A drill spindle is driven by this gear, which must turn as fast as its mate, a module 1, 20° pinion with 22 teeth at 22 mm centres, and carry 3.2 N m if the drill stalls. The spindle is 7.99 mm in diameter with a 2 x 2 x 6 mm key standing 0.8 mm proud; the gear has a circlip above it and a wave washer below, and turns in a 25 mm round pocket 12 mm deep, in grease, at up to 3,000 rpm. Backlash should be 0.10 mm, and 1,600 gears are needed yearly.

Equal speed fixes 22 teeth of module 1, with 24 mm tips that clear the pocket by 0.5 mm. What remains to choose is width and material.

A stalled drill loads one tooth with 3.2 / 0.011 = 291 N. A width of 8 mm keeps bending near 110 MPa, covers the whole key and leaves room in the pocket for the washer and the circlip. The steel is 16MnCr5, case-hardened for wear, with bore and faces ground because washer and circlip bear on them.

It is a plain disc without a hub, so one hobbing pass cuts it from end to end. The keyway reaches 5 mm from the centre, and more than 4 mm of metal is left between its corners and the tooth roots. Each tooth is thinned by 0.05 mm, which is this gear's half of the backlash.

The model, in CadQuery:

```python
"""Spindle gear."""

from math import acos, cos, degrees, radians, sin, tan
import cadquery as cq

spindle_offset = 22
module = 1
pressure_angle = 20
thinning = 0.05
face = 8
pinion_teeth = spindle_offset // module
pinion_d = module * (pinion_teeth + 2)
upper_bearing = (8, 22, 7)
spindle_seat_d = upper_bearing[0]
spindle_key = (2, 6)
spindle_keyway = 5


def polar(r, angle):
    return r * cos(radians(angle)), r * sin(radians(angle))


def gear_outline(teeth, tip_d):
    """Involute teeth with round roots, one tooth on +x."""
    pitch_r = module * teeth / 2
    base_r = pitch_r * cos(radians(pressure_angle))
    radii = [max(base_r, pitch_r - 0.8 * module), pitch_r, tip_d / 2]
    involute = [degrees(tan(acos(base_r / r)) - acos(base_r / r)) for r in radii]
    flank = [(r, 90 / teeth - degrees(thinning / 2 / pitch_r) + involute[1] - i) for r, i in zip(radii, involute)]
    (foot_r, foot), (mid_r, mid), (tip_r, tip) = flank
    step = 360 / teeth
    outline = cq.Workplane("XY").moveTo(*polar(foot_r, -foot))
    for a in [k * step for k in range(teeth)]:
        outline = (
            outline
            .threePointArc(polar(mid_r, a - mid), polar(tip_r, a - tip))
            .threePointArc(polar(tip_r, a), polar(tip_r, a + tip))
            .threePointArc(polar(mid_r, a + mid), polar(foot_r, a + foot))
            .threePointArc(polar(pitch_r - 1.25 * module, a + step / 2), polar(foot_r, a + step - foot))
        )
    return outline.close()


keyway = cq.Workplane("XY").box(spindle_keyway, spindle_key[0], face, centered=(False, True, False))

gear = (
    gear_outline(pinion_teeth, pinion_d)
    .extrude(face)
    .cut(cq.Workplane("XY").circle(spindle_seat_d / 2).extrude(face))
    .cut(keyway)
)

result = gear
```
